Design the sheet that repeats through a motor armature's core. The core is 32 mm long, turns in a 39.5 mm stator bore with at least 0.4 mm of air all round, and sits on a knurled shaft seat 9.3 mm across that must drive it with up to 1.5 N m.

The stator has four poles of 0.25 mWb, and at 25,700 rpm the iron sees 857 Hz. There are seven slots, each holding twelve enamelled wires 1.08 mm across, in two coils. A flyer drops the wire in from outside, sometimes two strands side by side, after the slots have been coated 0.3 mm thick. Trickle resin then bakes the wires into one block and bonds it to the slots. The wire must not fly out again.

The stack has to hold together as a block before it meets the shaft. Allow for 6.3 million sheets a year; the last sheet of each stack is a separate item.

At 857 Hz eddy currents matter, so the sheet is 0.5 mm coated silicon steel, M400-50A. Millions a year call for a progressive die.

A diameter of 38.5 mm leaves 0.5 mm of air. The seven teeth are T-shaped. Their shanks are 5.8 mm wide and carry 0.25 mWb / (1.75 × 5.8 × 32 mm²) = 0.77 T on average. Their tips close each slot to a 3.2 mm mouth. Coated, that is 2.6 mm, enough for two wires at 2.16 mm, while the slot behind widens to about 9 mm. A loose wire could leave as it came in, so the tips hold the winding only once the resin has baked it into a block, about 5.6 mm wide, that cannot pass the mouth. The rotor must not be spun up before that.

Seven pegs, half-sheared 0.2 mm out of the sheet, press into the next one with 0.02 mm of interference. They lie on a 15 mm circle behind the teeth, away from the narrower iron behind the slots. The 9.25 mm bore is 0.05 mm under the shaft's seat, so the knurl bites. Slot corners are rounded to 0.8 mm and tip corners to 0.3 mm.

The model, in FreeCAD:

```python
"""Lamination. Half-sheared pegs lock into the next sheet; the last sheet has holes instead, and so ends the stack."""

import math

import FreeCAD as App
import Part
from FreeCAD import Vector

SLOTS = 7
PITCH = 360 / SLOTS
CORE_SEAT_D = 9.3
CORE_D = 38.5
SHEET = 0.5
MOUTH, TIP_T, TIP_R = 3.2, 0.7, 0.3
TOOTH_W, YOKE_D, SHOULDER_D, SLOT_R = 5.8, 20, 33, 0.8
CORE_BORE = CORE_SEAT_D - 0.05  # bitten by the shaft's knurl
LOCK_D, LOCK_PRESS, LOCK_H, LOCK_CIRCLE = 1.5, 0.02, 0.2, 15  # interlocks


def slot_corners():
    """Outline of one slot as (x, y, corner radius)."""
    a = math.radians(PITCH / 2)
    root, shoulder = (
        (
            d / 2 * math.cos(a) + TOOTH_W / 2 * math.sin(a),
            d / 2 * math.sin(a) - TOOTH_W / 2 * math.cos(a),
            SLOT_R,
        )
        for d in (YOKE_D, SHOULDER_D)
    )
    half = [root, shoulder, (CORE_D / 2 - TIP_T, MOUTH / 2, TIP_R), (CORE_D / 2 + SHEET, MOUTH / 2, 0)]
    return [(x, -y, r) for x, y, r in half] + half[::-1]


def core():
    """Seven T-shaped teeth."""
    points = [Vector(x, y, 0) for x, y, _ in slot_corners()]
    slot = Part.Face(Part.makePolygon(points + points[:1])).extrude(Vector(0, 0, SHEET))
    for x, y, r in slot_corners():
        if r:
            corner = Vector(x, y, SHEET / 2)
            edge = min(slot.Edges, key=lambda e: e.CenterOfMass.distanceToPoint(corner))
            slot = slot.makeFillet(r, [edge])
    body = Part.makeCylinder(CORE_D / 2, SHEET)
    for i in range(SLOTS):
        body = body.cut(slot.rotated(Vector(0, 0, 0), Vector(0, 0, 1), i * PITCH))
    return body


last = False

teeth = core()
lock_angles = [math.radians(PITCH * (i + 0.5)) for i in range(SLOTS)]
locks = [Vector(LOCK_CIRCLE / 2 * math.cos(a), LOCK_CIRCLE / 2 * math.sin(a), 0) for a in lock_angles]

sheet = teeth.cut(Part.makeCylinder(CORE_BORE / 2, SHEET))
if not last:
    sheet = sheet.fuse([Part.makeCylinder((LOCK_D + LOCK_PRESS) / 2, SHEET + LOCK_H, p) for p in locks])
sheet = sheet.cut([Part.makeCylinder(LOCK_D / 2, SHEET if last else LOCK_H, p) for p in locks])

result = sheet.removeSplitter()
Part.show(result)
```
